This part couples a disposable syringe's piston to a dispenser's rod and filling link.

Heights are from the top of the piston's head, depths rearward from its axis.

- Piston: head 8 mm, tapering to a 6.6 mm waist from 2.3 to 2.8 mm down; the waist ends 4.4 mm down. It clicks in from the rear, without end play.
- Rod: 3 mm, starting 2 mm up, with two grooves near its end.
- Link: front face 12 mm deep.
- Locking bolt: 4.4 x 2.8 mm, 7.3 mm up, sliding 2.1 mm. Its barbs, 5.2 mm across, catch at 6.3 mm; its tips stop at 3 mm. Its 2 mm spring seats at 2.4 mm.
- Flag prongs: 3.7 x 1.8 mm, 3.1 mm up, reaching in to 10 mm.
- Neck: walls 8.65 mm from the axis, front and sides; ceiling 16 mm up when raised 52 mm.
- Load: 30 N up or down.
- 4 to 40 °C; 10,000 a year.

The piston has to enter sideways by hand and then follow every small step of the rod. That calls for spring jaws that leave no play. I mould the collar in acetal directly over the rod, whose grooves key it.

Slits free two jaws, 3 mm thick, up to 12.5 mm above the head. Their throat is 5.6 mm wide, so each jaw springs 0.5 mm to pass the waist. Over 16 mm of length the strain is 1.5 × 3 × 0.5/16² = 0.9%, which acetal stands at every syringe change.

The jaws' sloping ledges each sit 0.13 mm too far in for the head. They stay spread, and wedge it up against a flat anvil.

A fin in front reaches within about 0.1 mm of the neck's wall. When a syringe is pushed in, the wall takes the push, which would otherwise bend the rod.

The lug behind guides the bolt in a duct. Its inner shoulder catches the barbs, and a pocket below takes the flag's prongs.

CAD program (build123d, mm):

```python
"""Collar."""

from build123d import *

DRAFT = 0.55
PLAY = 0.2
HEAD_R = 4
WAIST_R = 3.3
HEAD_Z = 132.5
HEAD_CONE = [(WAIST_R, -2.8), (HEAD_R, -2.3)]  # the head's underside
FLAG_HOOKS = (3, 1.8)
ROD_D, ROD_L, ROD_SUNK, ROD_GROOVES = 3, 102, 2, (2, 6)
COLLAR_H, FIN_X, JAW_ROOT, JAW_LEDGE, JAW_TIP, JAW_T, JAW_SLIT, JAW_THROAT = 15.6, 8.55, 12.5, HEAD_CONE[0][1], -4.1, 3, 1.4, 2.8
JAW_PRELOAD = 0.13  # the jaws stay spread so far, and wedge the piston's head against the anvil
TAB_Z = 139.8
TAB_W = 4.5
TAB_H = 3
TAB_X = 9.9
ANVIL_X, LUG_X, LUG_HALF, LUG_Z, TAB_SEAT = 3, 6.3, 3.1, (133.7, 143.8), 2.4
TAB_SPRING = dict(wire=0.3, outer=2, active_coils=12, free_length=9, fitted_length=TAB_X - TAB_SEAT)
FLAG_Z = 135.6
LINK_X = 12
UP = (Align.CENTER, Align.CENTER, Align.MIN)
CUT = Mode.SUBTRACT


def turned(*points):
    """A solid of revolution about Z from (radius, height) corners."""
    with BuildPart() as solid:
        with BuildSketch(Plane.XZ):
            Polygon(*points, align=None)
        revolve(axis=Axis.Z)
    return solid.part


def prism(plane, points, half, taper=0):
    """An outline drawn out to both sides of its plane."""
    with BuildPart() as solid:
        with BuildSketch():
            Polygon(*points, align=None)
        extrude(amount=half, taper=taper)
        mirror(about=Plane.XY)
    return plane * solid.part


def block(x, y, z):
    """A box between limits; a single y stands for both sides."""
    y = y if isinstance(y, tuple) else (-y, y)
    return Solid.make_box(x[1] - x[0], y[1] - y[0], z[1] - z[0], Plane((x[0], y[0], z[0])))


def both(solid):
    """A feature and its twin on the other side."""
    return [solid, solid.mirror(Plane.XZ)]


def whole(half):
    """An outline from the corners on one side of its first axis."""
    return half + [(u, -v) for u, v in half[::-1]]


def make_retainer_shaft():
    r = ROD_D / 2
    with BuildPart() as shaft:
        Cylinder(r, ROD_L, align=UP)
        chamfer(shaft.edges().filter_by(GeomType.CIRCLE), 0.4)
        for z in ROD_GROOVES:  # key the collar
            add(turned((r - 0.4, z), (r, z), (r, z + 2), (r - 0.4, z + 2)), mode=CUT)
    return shaft.part


r, eye, flag = HEAD_R + 0.1, TAB_Z - HEAD_Z, FLAG_Z - HEAD_Z
low, high = (z - HEAD_Z for z in LUG_Z)
ledge = [(y - JAW_PRELOAD, z) for y, z in HEAD_CONE[::-1]]
with BuildPart() as collar:
    add(prism(Plane.XZ, [(-ANVIL_X, 0), (0.8, 0), (ANVIL_X, low), (ANVIL_X, COLLAR_H), (-ANVIL_X, COLLAR_H)], LUG_HALF))  # anvil with its lead-in
    add(both(prism(Plane.YZ, [(0, JAW_ROOT - 1), (r, JAW_ROOT - 1), (r, JAW_LEDGE + 0.68), *ledge, (JAW_THROAT, JAW_LEDGE), (JAW_THROAT, JAW_TIP),
                              (r + 2, JAW_TIP), (r + JAW_T, 6), (r + JAW_T, COLLAR_H), (0, COLLAR_H)], 2.9)))
    with BuildSketch(Plane.YZ.offset(ANVIL_X)):  # a slit frees each jaw
        with Locations((0, (JAW_ROOT - 1) / 2)), GridLocations(2 * r - JAW_SLIT + 0.04, 0, 2, 1):
            SlotOverall(JAW_ROOT + 1, JAW_SLIT, rotation=90)
    extrude(amount=-2 * ANVIL_X, taper=-DRAFT, mode=CUT)
    with BuildSketch(Plane.XY.offset(JAW_TIP)):  # the piston's waist clicks in from behind
        Circle(WAIST_R + 0.1)
        Polygon(*whole([(0, -JAW_THROAT), (2.1, -JAW_THROAT), (3, -WAIST_R)]), align=None)
    extrude(amount=-JAW_TIP, mode=CUT)
    with BuildSketch(Plane.YZ.offset(-ANVIL_X)):  # fin that stops the head and bears on the neck
        Polygon((-1.2, JAW_LEDGE), (1.2, JAW_LEDGE), (1.2, high), (-1.2, high), align=None)
    extrude(amount=ANVIL_X - FIN_X, taper=DRAFT)
    add(block((-HEAD_R - PLAY, -ANVIL_X), 2, (JAW_TIP, 0)), mode=CUT)
    add(block((ANVIL_X, LUG_X), LUG_HALF, (2 * eye - high, high)))
    with BuildSketch(Plane.YZ.offset(LUG_X)):  # lug that guides the locking tab and takes the flag's prongs
        with Locations((0, (low + high) / 2)):
            Rectangle(2 * LUG_HALF, high - low)
    extrude(amount=LINK_X - LUG_X - 0.05, taper=DRAFT)
    add([block((ANVIL_X, LUG_X), 4, (eye - TAB_H / 2, eye + TAB_H / 2)), block((LINK_X - 2.5, LINK_X), FLAG_HOOKS[0] / 2 + 0.5, (flag - 1, flag + 1))], mode=CUT)
    with BuildSketch(Plane.YZ.offset(ANVIL_X)):
        with Locations((0, eye)):
            Rectangle(TAB_W, TAB_H)
    extrude(amount=LINK_X - ANVIL_X, taper=-DRAFT, mode=CUT)
    with BuildSketch(Plane.YZ.offset(TAB_SEAT)):  # seat of the tab's spring
        with Locations((0, eye)):
            Circle(TAB_SPRING["outer"] / 2 + 0.1)
    extrude(amount=1, mode=CUT)
    with Locations((0, 0, ROD_SUNK)):
        add(make_retainer_shaft(), mode=CUT)

result = collar.part
```
